- What it does: hangs from the handle of an ornamental pump and slides in and out of the barrel, for show only.
- Datum: centre of the M5 screw it hangs on, with the handle down; x toward the barrel's axis, z up.
- Up there: the screw crosses a 6 mm slot. The slot's floor is a 63 mm arc that passes 8.1 mm from the datum on the side away from the barrel, and lies back 25°. The screw goes in after the rod.
- Down there: a round hole, 13 mm across and about 6.6 mm long, centred at x 17.5, with its top edge at z −76. Below it is a chamber 25 mm across, which narrows from z −139.
- Motion: the screw moves 26 mm down and 18 mm toward the axis, and back. The rod must follow freely, never leave the hole and never jump off the screw.
- Load: its own weight.
- Surroundings: outdoors under a roof, some damp.
- Quantity: 5,000 a year.

With only its own weight to carry, the rod can be a single bent wire: 5 mm mild steel S235, soft enough for a tight bend, and 1 mm narrower than the slot. All bends lie in one plane, so a wire bender makes it in one pass from the coil. Bare S235 rusts in the damp, so the rod is painted after bending and chamfering. A usual coat of some 0.05 mm takes up only half of the play at the screw.

The first bend wraps 80° of the screw at a centre-line radius of 5.1 mm, which leaves 0.1 mm of play there and 0.5 mm at the slot's floor. The floor therefore holds the bend in place. A wider 140° bend brings the wire over and down, and a last 20° bend sets the shank straight.

The 16.5 mm tail comes back to within 2 mm of the shank, so the 5 mm screw cannot slip out.

The shank is 74 mm long. At its highest its end is about 16 mm below the top of the hole. At its lowest it is still some 20 mm above the point where the chamber narrows. Both ends are chamfered 0.3 mm.

CAD program (FreeCAD, mm):

```python
"""Rod."""

from math import cos, radians, sin

import FreeCAD as App
import Part
from FreeCAD import Vector

SCREW_D = 5
WIRE_D, WIRE_CHAMFER = 5, 0.3
HOOK_PLAY = 0.1
HOOK_R = (SCREW_D + WIRE_D) / 2 + HOOK_PLAY
ROD_RUNS = [(16.5, -80, HOOK_R), (4.5, -140, 7.5), (12, 20, 15)]  # straight, bend, radius
SHANK_L = 74  # its end in the barrel


def polar(length, angle):
    return Vector(length * cos(radians(angle)), 0, length * sin(radians(angle)))


def rod_path(at, heading):
    """The wire's centre line about the screw, with the shank plumb."""
    edges = []
    for straight, bend, radius in ROD_RUNS:
        corner = at + polar(straight, heading)
        edges.append(Part.LineSegment(at, corner).toShape())
        # chords to the middle and the end of the bend
        middle = corner + polar(2 * radius * sin(radians(abs(bend) / 4)), heading + bend / 4)
        at = corner + polar(2 * radius * sin(radians(abs(bend) / 2)), heading + bend / 2)
        edges.append(Part.Arc(corner, middle, at).toShape())
        heading += bend
    edges.append(Part.LineSegment(at, at + polar(SHANK_L, heading)).toShape())
    return Part.Wire(edges)


heading = -90 - sum(bend for _, bend, _ in ROD_RUNS)
start = polar(HOOK_R, heading + 90) - polar(ROD_RUNS[0][0], heading)
along = polar(1, heading)

path = rod_path(start, heading)
profile = Part.Wire([Part.Circle(start, along, WIRE_D / 2).toShape()])
rod = path.makePipeShell([profile], True, False)
end_edges = [
    edge for face in rod.Faces if isinstance(face.Surface, Part.Plane) for edge in face.Edges
]
rod = rod.makeChamfer(WIRE_CHAMFER, end_edges)

result = rod
Part.show(result)
```
